Carries the input shaft of a wrist drive in a robot's forked forearm, one in each prong; 6,000 a year. Measured along the shaft from the wrist side, z = 0:
- Inside: ball bearing 17 x 26 x 5 at 0 to 5, ball bearing 15 x 28 x 7 at 13 to 20, and between them a shaft seal 17 x 23 x 3 that keeps grease from the belt. A pulley starts at z = 20.
- Outside: in one prong it centres a gear ring of 35 mm bore from 0 to 7. In the other it carries the inner ring of a 35 x 44 x 5 ball bearing from 0 to 5, which must be able to slide, and the lip of a shaft seal 35 x 42 x 3 runs on it from 5 to 8.
- Prong: 35 mm bore, outer face at z = 16 in a 55 mm recess. M3 screws on a 45 mm circle, twelve in one prong, six in the other. A loose 4 mm dowel on that circle must be shut in.
- Radial load up to 300 N.

Two bearings, a seal and an outer bearing all have to share one axis within a small sleeve, so I turn it from C45. Steel keeps its fits at walls of 3.5 to 4.5 mm.

The spigot is 35 mm to h6 and 16 mm long. That misses one need: the outer bearing's bore may be 0.012 mm under 35 mm, so the spigot can be that much too big for it to slide. Before the part is made, the limits must change to 34.972 to 34.988 mm, which leave 0 to 0.028 mm of play. From 5 to 8 mm the spigot must also be ground without spiral marks, to Ra 0.2 to 0.8 µm, for the lip of the outer seal. The bore steps from both ends: 26 mm for the first bearing, 23 mm for the seal, a 21 mm shoulder from 10 to 13 mm, then 28 mm for the second bearing. Seal and second bearing rest on the two sides of that shoulder. Both bearing seats are 0.009 mm under size, for a light press.

The flange is 52 mm across and 4 mm thick. It fits the recess and covers the loose dowel. All pieces get twelve 3.4 mm holes, and one prong uses every second one, so a single part serves both sides. It stays bare.

The part in build123d (millimetres):

```python
"""Shaft holder."""

import math
from collections import namedtuple
from functools import cache
from build123d import *

Flat = namedtuple("Flat", "name side corners top floor")
Seat = namedtuple("Seat", "name side spot d top floor lead", defaults=[0])
Track = namedtuple("Track", "name side spot bore d top floor")
Holes = namedtuple("Holes", "name side spots d top depth kind", defaults=["drill"])
Notches = namedtuple("Notches", "name side count start end top floor")
Round = namedtuple("Round", "outer inner", defaults=[()])


def polar(radius, angles, centre=(0, 0)):
    """Spots on a circle: at these angles, or so many evenly spaced."""
    angles = [360 * k / angles for k in range(angles)] if isinstance(angles, int) else angles
    return tuple((centre[0] + radius * math.cos(math.radians(a)), centre[1] + radius * math.sin(math.radians(a))) for a in angles)


def oblong(u0, u1, v0, v1, radius=0):
    return [(u0, v0, radius), (u1, v0, radius), (u1, v1, radius), (u0, v1, radius)]


PITCH = {3: 0.5, 4: 0.7, 5: 0.8, 6: 1, 8: 1.25, 10: 1, 12: 1.75, 16: 2, 20: 1.5, 30: 1.5, 36: 1.5}  # M10 and M20 to M36 are the fine threads of plugs and glands
CLEAR = {3: 3.4, 4: 4.5, 5: 5.5, 6: 6.6, 8: 9, 10: 11, 16: 18}
LEAD_IN = 0.5
BEARING_FIT = 0.009
HOLDER_SCREWS = polar(22.5, 12)
HOLDER_D, HOLDER_LENGTH = 35, 20
HOLDER = Round([(HOLDER_D, 16), (52, HOLDER_LENGTH)], [(26 - BEARING_FIT, 5), (23, 10), (21, 13), (28 - BEARING_FIT, HOLDER_LENGTH)])  # the spigot is drawn at 35, but must be made to 34.972 to 34.988 so that the outer bearing can slide


def point(side, level, spot=(0, 0)):
    u, v = spot[:2]
    return Vector({"X": (level, u, v), "Y": (u, level, v), "Z": (u, v, level)}[side[-1]])


def way(side):
    return -1 if side[0] == "-" else 1


def on(side, level, spot=(0, 0), turn=0):
    """A place whose z points to that side."""
    return Plane(point(side, level, spot), point(side, 0, (1, 0)), point(side, way(side))).location * Rot(0, 0, turn)


def neighbours(corners):
    """Each corner with its radius and the directions in which the outline comes and goes."""
    for before, here, after in zip([corners[-1], *corners], corners, [*corners[1:], corners[0]]):
        p = Vector(here[:2])
        yield p, here[2], (p - Vector(before[:2])).normalized(), (Vector(after[:2]) - p).normalized()


def corner_arcs(corners):
    """Start, middle and end of each rounded corner."""
    arcs = []
    for p, radius, come, go in neighbours(corners):
        half = math.acos(max(-1, min(1, come.dot(go)))) / 2
        leg = radius * math.tan(half)
        middle = p + (go - come).normalized() * radius * (1 / math.cos(half) - 1) if radius else p
        arcs.append([(q.X, q.Y) for q in (p - come * leg, middle, p + go * leg)])
    return arcs


def outline(corners, side="Z", level=0):
    """The sketch through corners (u, v, radius)."""
    arcs = [[point(side, level, spot) for spot in arc] for arc in corner_arcs(corners)]
    edges = []
    for arc, following in zip(arcs, [*arcs[1:], arcs[0]]):
        if (arc[0] - arc[2]).length > 1e-6:
            edges.append(Edge.make_three_point_arc(*arc))
        if (arc[2] - following[0]).length > 1e-6:
            edges.append(Edge.make_line(arc[2], following[0]))
    return Face(Wire(edges))


def pad(axis, corners, start, end, draft=0, edge=0, mode=Mode.ADD):
    """Extrudes an outline from one level to another, with draft and a rounded far edge."""
    along = point(axis, math.copysign(1, end - start))
    sketch = outline(corners, axis, start)
    if sketch.normal_at().dot(along) < 0:
        sketch = outline(corners[::-1], axis, start)
    with BuildPart() as feature:
        extrude(sketch, abs(end - start), taper=draft)
        if edge:
            fillet(feature.faces().sort_by(Axis((0, 0, 0), along))[-1].edges(), edge)
    add(feature.part, mode=mode)


def spun(corners, place=Location(), mode=Mode.ADD):
    """Revolves corners (r, z) or (r, z, radius) about the z of a place."""
    with BuildPart() as feature:
        revolve(outline([(*c, 0)[:3] for c in corners], "Y"), Axis.Z)
    add(place * feature.part, mode=mode)


def tap_drill(d):
    return round(d - PITCH[d], 1)


def hole_section(cut):
    """Half the section of a hole, downward from its mouth. A tapped hole is drilled 2.5 pitches deeper than its thread."""
    r, depth = cut.d / 2, cut.depth
    if cut.kind == "tap":
        core, drilled = tap_drill(cut.d) / 2, depth + 2.5 * PITCH[cut.d]
        return [(0, 0), (r, 0), (r, -depth), (core, -depth), (core, -drilled), (0, -drilled - core * math.tan(math.radians(20)))]
    return [(0, 0), (r, 0), (r, -depth), (0, -depth - r * math.tan(math.radians(20)) * (cut.kind != "counterbore"))]


def machine(cuts):
    """Cuts milled faces, bored seats and patterns of holes."""
    for cut in cuts:
        if isinstance(cut, Flat):
            pad(cut.side, cut.corners, cut.floor, cut.top, mode=Mode.SUBTRACT)
        elif isinstance(cut, Seat):
            r, depth = cut.d / 2, abs(cut.top - cut.floor)
            mouth = [(r + cut.lead, 0), (r, -cut.lead)] if cut.lead else [(r, 0)]
            spun([(0, 0), *mouth, (r, -depth), (0, -depth)], on(cut.side, cut.top, cut.spot, 11), Mode.SUBTRACT)
        elif isinstance(cut, Track):
            spun(oblong(cut.bore / 2, cut.d / 2, -abs(cut.top - cut.floor), 0), on(cut.side, cut.top, cut.spot, 11), Mode.SUBTRACT)
        elif isinstance(cut, Notches):
            depth, run = abs(cut.top - cut.floor), cut.end - cut.start
            half = run * math.tan(math.asin(depth / run))
            with BuildPart(mode=Mode.PRIVATE) as notch:
                loft([Vertex(cut.start, 0, 0), outline([(-half, 0, 0), (half, 0, 0), (0, -depth, 0)], "X", cut.end)], ruled=True)
            add([on(cut.side, cut.top, turn=360 * (k + 0.5) / cut.count) * notch.part for k in range(cut.count)], mode=Mode.SUBTRACT)
        else:
            tool = Solid.revolve(outline([(*c, 0) for c in hole_section(cut)], "Y"), 360, Axis.Z)
            add([on(cut.side, cut.top, spot, 11) * tool for spot in cut.spots], mode=Mode.SUBTRACT)


def contour(steps, hand, sharp=()):
    """One side of a turned piece from z = 0, its outer corners chamfered. hand: 1 outside, -1 inside."""
    line, start = [], 0
    for k, (d, end) in enumerate(steps):
        for z, other, inward in ((start, k - 1, 1), (end, k + 1, -1)):
            rise = hand * (d - steps[other][0]) / 2 if 0 <= other < len(steps) else math.inf
            lead = LEAD_IN if d and rise >= 1 and end - start >= 2 and d not in sharp else 0
            line += [(d / 2 - hand * lead, z), (d / 2, z + inward * lead)][::inward] if lead else [(d / 2, z)]
        start = end
    return line


def turned(piece, sharp=()):
    inner = piece.inner or [(0, piece.outer[-1][1])]
    spun(contour(piece.outer, 1, sharp) + contour(inner, -1, sharp)[::-1])


HOLDER_CUTS = [Holes("screws", "+Z", HOLDER_SCREWS, CLEAR[3], HOLDER_LENGTH, 4.5)]


@cache
def make_shaft_holder():
    with BuildPart() as part:
        turned(HOLDER)
        machine(HOLDER_CUTS)
    return part.part


result = make_shaft_holder()
```
